We need a cap for the outside of the cheeks that carry a tilting camera pod; 400,000 a year. Take the cheek's outer face and the tilt axis as datum. The face is flat and 17 mm high inside its bevelled edge; it is round in front and runs on behind. On the axis it has a bore of 7.15 mm, right through its 1.1 mm wall, and both face and bore are split along a horizontal line where two mouldings meet. A camera lead crosses behind the bore, 1.25 mm below the face, and mustn't be touched. Outside, the cap may stand up to 4 mm proud, level with the headlights above. It closes the bore against dust and hides the split around it. It carries no load beyond a finger's push, and it is in plain view.

With only dust and looks to serve, the cap can be a small domed ABS moulding, glued on. At 15 mm across it covers the bore and the split around it, and leaves 1 mm of the flat face above and below.

A 7 mm spigot centres it in the bore. It enters 1 mm, which stops short of the lead, and it is hollow. The dome stands 3.2 mm high, inside the 4 mm allowed.

Underneath, the cap rests on a rim 1.1 mm wide. The ring between rim and spigot is hollowed out, so that no thick lump lies there behind the visible dome to pull a sink mark. The spigot's own wall has to be thin for the same reason. A hollow of 5 mm would leave it 1 mm at the root, over four fifths of the 1.2 mm dome above it, where a visible ABS face allows about 60%, and could pull a faint ring. So the hollow is 5.7 mm across at the root, which leaves a wall of 0.65 mm, a little over half the dome. The tool parts at the rim, where the gate's trace meets the cheek.

CAD program (CadQuery, mm):

```python
"""Drum cap."""

import cadquery as cq

THIN = 1.1                      # wall in the middle of the dome
CAP_D, CAP_HIGH, CAP_SPIGOT = 15, 3.2, 7
SPIGOT_WALL = 0.65              # at the root; thin, so that the dome over it doesn't sink

r = CAP_D / 2
cap = (
    cq.Workplane("XZ")
    .moveTo(0.5, CAP_HIGH)
    .lineTo(0, CAP_HIGH)
    .lineTo(0, CAP_HIGH - THIN)
    .lineTo(CAP_SPIGOT / 2 - SPIGOT_WALL, CAP_HIGH - THIN - 0.1)
    .lineTo(CAP_SPIGOT / 2 - SPIGOT_WALL + 0.05, -1)
    .lineTo(CAP_SPIGOT / 2 - 0.25, -1)
    .lineTo(CAP_SPIGOT / 2, -0.7)
    .lineTo(CAP_SPIGOT / 2, 1.7)
    .lineTo(r - 1.7, 1.1)
    .lineTo(r - 1.1, 0)
    .lineTo(r, 0)
    .lineTo(r - 0.05, 0.9)
    .threePointArc((r - 0.9, 2), (r - 2.6, CAP_HIGH - 0.45))
    .radiusArc((0.5, CAP_HIGH), -27)
    .close()
    .revolve(360, (0, 0), (0, 1))
)

result = cap
```
